One orange dummy unit is required, the upper of a pair in a model vacuum line. People at the table should see two separate devices, not one two-coloured block.

It rests on a green beech cylinder, 52 mm across and 28 high. With the centre of that top face as datum (x right, y rear), two glued 6 mm dowels stand 15 mm up at y = -11 and +11.

The line's long hose, soft silicone of 5 mm outside diameter, arrives from the left at 187° from x, 16 mm above the datum. It hangs in a slack loop and is moved whenever the robot beside it is turned, so it must not drop out. It should still pull out by hand, because it is unplugged when the robot's arm is removed.

The top is in full view and must be plain.

To separate the two devices, the unit stands on a step 46 across and 1 mm high. It leaves a dark gap all round under a body of 52 x 26, and costs one extra cut on the lathe. Beech suits the glued dowels, and paint gives the orange.

The dowel holes are 16 deep, 1 mm more than the dowels need, so the step seats before they bottom. They end 11 mm below the top, which stays plain.

The hose hole points at 187° and is 12 deep. After a 5 mm lead of 4 mm length it narrows to 4.5, so the hose is squeezed by a tenth over the last 8 mm. That holds it in normal use and lets go to a firm pull. The hole ends short of the dowels, which stand off to its sides.

The part in CadQuery (millimetres):

```python
"""Orange cylinder."""

import math

import cadquery as cq

DOWEL_D = 6
DOWEL_DEPTH = 16
DOWEL_PITCH = 22
HOSE_D = 5  # outside diameter of the silicone hose
PORT_LEAD, PORT_GRIP_D, PORT_DEPTH = 4, 4.5, 12  # a hole of the hose's size, then one that squeezes it by 10%
STACK_D = 52
ORANGE_H = 26
GAP_H, GAP_D = 1, 46  # shadow gap under the orange cylinder
ORANGE_PORT_Z, ORANGE_PORT_ANGLE = 16, 187

DOWELS = [(0, side * DOWEL_PITCH / 2) for side in (-1, 1)]


def port(radius, height, angle):
    """The mouth of a hose hole in an upright wall, with z pointing outward."""
    x, y = math.cos(math.radians(angle)), math.sin(math.radians(angle))
    return cq.Plane(origin=(radius * x, radius * y, height), xDir=(0, 0, 1), normal=(x, y, 0))


ORANGE_PORT = port(STACK_D / 2, ORANGE_PORT_Z, ORANGE_PORT_ANGLE)

orange = (
    cq.Workplane("XY")
    .circle(GAP_D / 2)
    .extrude(GAP_H)
    .faces(">Z")
    .workplane()
    .circle(STACK_D / 2)
    .extrude(ORANGE_H)
    .faces("<Z")
    .workplane(origin=(0, 0, 0))
    .pushPoints(DOWELS)
    .hole(DOWEL_D, DOWEL_DEPTH)
    .copyWorkplane(cq.Workplane(ORANGE_PORT))
    .pushPoints([(0, 0)])
    .cboreHole(PORT_GRIP_D, HOSE_D, PORT_LEAD, PORT_DEPTH)
)

result = orange
```
